- A turning screw lifts a valve's poppet through this part, which is also the stop when the valve is fully open.
- Datum: the top rim of the poppet's hollow stem, 17.5 mm outside. The stem has an M15 × 1 thread 9 mm deep, then a 14.1 mm bore.
- The steel screw has a 13.8 mm foot, its upper face 13 mm below the datum. Leave 0.3 to 0.5 mm of end play there. Its 11 mm shank passes up through this part and turns in it.
- The fixed nut's flat underside is 18 mm above the datum when shut; travel must end after 16 mm. The nut's skirt around it has an 18.8 mm bore.
- It is tightened from the side, with threadlocker, and with the screw already in place.
- Lifting takes up to 80 N, an estimate. A wheel forced open presses foot against nut with at most 2,450 N, which must not load the stem.
- Greased air, 150 °C bake, 10,000 cycles. 3,000 a year.

A forced wheel must not pull on the poppet. This bush therefore stands as a solid post between the screw's foot and the nut, and the stem's thread carries only the lifting load.

The foot rubs on its lower end at every opening, so it is tin bronze, which runs well on greased steel. It is turned, and the flats are milled.

- **Length:** 12.6 mm below the head leaves 0.4 mm of end play above the foot. The head is 2 mm thick, so it meets the nut after 16 mm.
- **Lower end:** 13.7 mm outside, with an 11.1 mm bore chamfered to 11.7 mm, it bears on 40 mm². Lifting gives 80 / 40 = 2 MPa, the forced stop 2,450 / 40 = 61 MPa.
- **Head:** 17.5 mm across, it clears the skirt by 0.65 mm a side. Two flats 16 mm apart take a thin spanner from the side.
- **Thread relief:** 2 mm long under the head, so that the head seats on the stem's rim.
- **Locking:** on opening, the foot turns anticlockwise seen from above and drags the bush's right-handed thread loose. Threadlocker that stands the 150 °C bake holds it, on threads free of grease.

CAD program (FreeCAD, mm):

```python
"""Thrust bush."""

import FreeCAD as App
import Part
from FreeCAD import Vector

EDGE = 0.3  # broken edges
FLOOR_Z = 31
SEAT_H = 9
STROKE = 16
POPPET_T = 6
STEM_D = 17.5
KEY_H = 3
THRUST_H = 4
BUSH_D, BUSH_PITCH, BUSH_THREAD, BUSH_NECK = 15, 1, 7, 13.7  # bronze bush, screwed into the stem: the screw's foot lifts it
BUSH_HEAD, BUSH_FLATS = 2, 16  # its head is the stop when open, so a forced wheel doesn't pull on the poppet
END_PLAY = 0.4
RUN_PLAY = 0.1
SKIRT_GAP = 1
SCREW_D = 11
FOOT_T = 3
SEAT_Z = FLOOR_Z + SEAT_H
THRUST_Z = SEAT_Z + POPPET_T
SCREW_Z = THRUST_Z + THRUST_H
NUT_Z = THRUST_Z + STROKE + SKIRT_GAP
BUSH_Z = NUT_Z + KEY_H  # under its head
BUSH_BORE, BUSH_L = SCREW_D + RUN_PLAY, BUSH_Z - SCREW_Z - FOOT_T - END_PLAY


def half_section(*corners):
    """A face to revolve about z, from (diameter, z) corners."""
    points = [Vector(d / 2, 0, z) for d, z in corners]
    return Part.Face(Part.makePolygon(points + points[:1]))


def bush_blank():
    section = half_section((BUSH_BORE + 2 * EDGE, -BUSH_L), (BUSH_NECK, -BUSH_L), (BUSH_NECK, -BUSH_THREAD - BUSH_PITCH),
                           (BUSH_D, -BUSH_THREAD), (BUSH_D, -2 * BUSH_PITCH), (BUSH_NECK, -2 * BUSH_PITCH), (BUSH_NECK, 0),
                           (STEM_D, 0), (STEM_D, BUSH_HEAD - EDGE), (STEM_D - 2 * EDGE, BUSH_HEAD),
                           (BUSH_BORE + 2 * EDGE, BUSH_HEAD), (BUSH_BORE, BUSH_HEAD - EDGE), (BUSH_BORE, -BUSH_L + EDGE))
    return section.revolve(Vector(0, 0, 0), Vector(0, 0, 1), 360)


flats = Part.makeBox(BUSH_FLATS, 2 * STEM_D, 4 * BUSH_L, Vector(-BUSH_FLATS / 2, -STEM_D, -2 * BUSH_L))

result = bush_blank().common(flats)
Part.show(result)
```
